Two suction pads sit on a common beam and have to be moved along it to suit the pane; this piece connects one pad to the beam. The beam is a tube of 76.2 × 50.8 mm with 4.76 mm walls. Cross holes run through its 76.2 mm width every 60 mm, on the mid-line, 11 mm in one wall and 18 mm in the other, for M10 socket screws with 16 mm heads. The pad's riser is welded to the side that faces the glass. Half of a 600 kg pane, 2.9 kN, hangs on each pad, with its centre 177 mm from the beam's, and the beam may lie level or stand upright. Crews move the pads on site with hand tools, in all weathers. 300 are needed a year.

A tube that fits over the beam takes the pane's twist, 2.9 × 0.177 = 0.5 kN m, by its own walls, so the screws needn't. Stock tube of 88.9 × 63.5 mm with 4.76 mm walls leaves 1.6 mm all round: loose enough to slide over paint and grit. It is S355, sawn to 110 mm, drilled, welded to the riser and painted.

Two screws 60 mm apart match the beam's pitch. One wall of the sleeve has 11 mm holes and the opposite wall 18 mm. The heads pass through the large holes of sleeve and beam and bear inside the beam's far wall, so each screw clamps just two walls together. A screw right across would squash both tubes.

With the beam upright the screws carry the weight: 2,900 / 2 = 1,450 N each, or about 30 MPa on a 4.76 mm wall.

CAD program (build123d, mm):

```python
"""Pad sleeve."""

from build123d import *

T5 = 4.76
CLEAR = {3: 3.4, 4: 4.5, 5: 5.5, 6: 6.6, 8: 9, 10: 11, 12: 13.5, 16: 17.5, 20: 22}
SLEEVE = (63.5, 88.9, T5)  # the stock tube's height, width and wall; it slides over the beam
PAD_SLEEVE = 110
PAD_HOLE_PITCH = 60
BOTTOM = (Align.CENTER, Align.CENTER, Align.MIN)


def box_section(width, height, wall):
    RectangleRounded(width, height, 2 * wall)
    RectangleRounded(width - 2 * wall, height - 2 * wall, wall, mode=Mode.SUBTRACT)


def bore(diameter, point, way, length, mode=Mode.SUBTRACT):
    """A plain hole from a point along a direction."""
    with Locations(Plane(point, z_dir=way)):
        Cylinder(diameter / 2, length, align=BOTTOM, mode=mode)


PAD_BOLTS = (-PAD_HOLE_PITCH / 2, PAD_HOLE_PITCH / 2)

with BuildPart() as pad:
    with BuildSketch(Plane.YZ):
        box_section(SLEEVE[1], SLEEVE[0], SLEEVE[2])
    extrude(amount=PAD_SLEEVE / 2, both=True)
    for x in PAD_BOLTS:
        bore(CLEAR[10], (x, 0, 0), (0, -1, 0), SLEEVE[1])
        bore(18, (x, 0, 0), (0, 1, 0), SLEEVE[1])

result = pad.part
```
